On the back of a port door, a belt-driven lead screw moves the latch. This part carries the screw's driven end, on the right as one faces the door's back, and the motor. Datum: the screw's axis and the part's inner face, toward the latch carriage.

- **Door:** its flat back lies 18 mm from the axis and can be tapped. A cover lies 22 mm from the axis on the other side.
- **Bearing:** 686 (6 × 13 × 5 mm), inner ring 8.2 mm outside, 0 to 5 mm outward from the inner face. The screw pushes it outward with up to 170 N.
- **Motor:** 32 mm across, on the inner side, axis 45 mm above the screw. Pilot 12 mm; two M3 threads 26 mm apart on a line square to the door.
- **Belt:** 150 mm long, on two 20-tooth pulleys of 3 mm pitch, to be tensioned at assembly. The pulleys begin 14 mm outward.
- **Room:** the carriage passes 20 mm below the axis; 78 mm is free above.
- **Quantity:** 400 a year.

Screw and motor share one plate, so the belt's centre distance depends on a single part. It is milled from 6061, since 400 a year would not repay a die, and anodised.

The plate is 10 mm thick: 5 mm for the bearing's seat and 5 mm for the shoulder behind it, which takes the screw's push. An 11 mm hole through the shoulder clears the inner ring. The motor's pilot hole is 12.8 mm and its screw holes 3.8 mm, so the motor can shift 0.4 mm each way to tension the belt.

Two M4 screws run through the plate's full 35 mm height into the door. Their heads then end 1 mm under the cover. They stand 12 mm below the axis and 59 mm above it, clear of seat and pilot. The push tries to tip the plate over its outer edge, 5 mm from the screws: 170 × 18/5 = 612 N. The nearer screw takes 59/71 of that, about 510 N, which an M4 holds.

The part in FreeCAD (millimetres):

```python
"""Latch drive plate."""

import FreeCAD as App
import Part
from FreeCAD import Vector

SIDES = (-1, 1)
X, Z = Vector(1, 0, 0), Vector(0, 0, 1)
CLEAR = {3: 3.4, 4: 4.5, 5: 5.5, 6: 6.6, 8: 9}  # ISO 273 medium
LOOSE = {3: 3.8, 4: 5}  # holes by which a piece is set
LEAD_IN = 0.5  # chamfer at the mouth of a bored seat
B686 = (6, 8.2, 13, 5)
SHOULDER_686 = 11
LATCH_AXIS_Y = 18
BELT_SPAN = 45
LATCH_BLOCK_T = 10
LATCH_BLOCK_H = 35
LATCH_BLOCK_RIM = 6
DRIVE_PLATE_Z = (-12, 59)
LATCH_MOTOR_HOLES = [(s * 13, 0) for s in SIDES]
LATCH_PILOT = 12


def drill(shape, points, way, d, depth):
    for p in points:
        shape = shape.cut(Part.makeCylinder(d / 2, depth, p, way))
    return shape


def clear(shape, points, way, m, depth):
    return drill(shape, points, way, CLEAR[m], depth)


def bore(shape, points, way, d, depth):
    """Seats of bearings, with a lead-in."""
    shape = drill(shape, points, way, d, depth)
    for p in points:
        shape = shape.cut(Part.makeCone(d / 2 + LEAD_IN, d / 2, LEAD_IN, p, way))
    return shape


ORIGIN = [Vector(0, 0, 0)]


def screw_bearer(heights):
    """Carries one end of the latch screw; z runs from its inner face away from the carriage, x away from the door, y down."""
    low, high = min(heights) - LATCH_BLOCK_RIM, max(heights) + LATCH_BLOCK_RIM
    block = Part.makeBox(LATCH_BLOCK_H, high - low, LATCH_BLOCK_T, Vector(-LATCH_AXIS_Y, low, 0))
    block = drill(block, ORIGIN, Z, SHOULDER_686, LATCH_BLOCK_T)
    block = bore(block, ORIGIN, Z, *B686[2:])
    return clear(block, [Vector(-LATCH_AXIS_Y, y, LATCH_BLOCK_T / 2) for y in heights], X, 4, LATCH_BLOCK_H)


def make_latch_drive_plate():
    plate = screw_bearer([-z for z in DRIVE_PLATE_Z])
    plate = drill(plate, [Vector(0, -BELT_SPAN, 0)], Z, LATCH_PILOT + 0.8, LATCH_BLOCK_T)  # the play tensions the belt
    return drill(plate, [Vector(x, y - BELT_SPAN, 0) for x, y in LATCH_MOTOR_HOLES], Z, LOOSE[3], LATCH_BLOCK_T)


result = make_latch_drive_plate()
Part.show(result)
```
